A pliers-like kitchen tool is stored shut, against a spring that pushes its handles apart. This part links the two handle ends and must never come off the tool.

Measure from the centre of a 2.5 mm eye, drilled through a 2.4 mm lug on one handle. The other handle has a hook 3 mm thick. Its post's far face is 15.4 mm across from the eye. Its nose reaches 18.7 mm across, and the space under the nose, starting 1.4 mm below the eye's level, is about 3.5 mm high. Squeezing the handles brings the hook up to 6 mm nearer the eye; the part should then flip over the nose by finger. Released, it is pulled with 2.1 N.

It gets wet with juice and brine. Quantity: 100,000 a year.

A plain wire ring does this with one piece and swings freely in the eye. It is stainless 301 spring wire, 1.1 mm thick, wound to 15.7 mm mean diameter, then cut and tumbled.

The 14.6 mm inside, plus the slack in the eye, lets it reach about 15.7 mm from the eye's centre. That takes in the post at 15.4 mm, with the ring hanging at a slight slant, but not the nose at 18.7 mm. A squeeze of 3 to 4 mm lets it pass.

The ring has 1.4 turns, so its ends overlap by 0.4 of a turn and it cannot slip out of the eye as an open ring could. At a pitch of 1.2 mm, the two strands measure 2.3 mm together. They pass the 2.5 mm eye and fit under the nose.

The part in CadQuery (millimetres):

```python
"""Lock ring. Its ends overlap, so that it can be wound through the eye and stays there.

The origin is the ring's own centre, not the eye's, and z is the axis of its coil.
"""

import math

import cadquery as cq

RING_WIRE, RING_D, RING_PITCH, RING_TURNS = 1.1, 15.7, 1.2, 1.4

height = RING_TURNS * RING_PITCH
coil = cq.Wire.makeHelix(RING_PITCH, height, RING_D / 2, center=cq.Vector(0, 0, -height / 2))

start = cq.Plane(
    origin=(RING_D / 2, 0, -height / 2),
    xDir=(1, 0, 0),
    normal=(0, math.pi * RING_D, RING_PITCH),
)
ring = cq.Workplane(start).circle(RING_WIRE / 2).sweep(coil, isFrenet=True)

result = ring
```
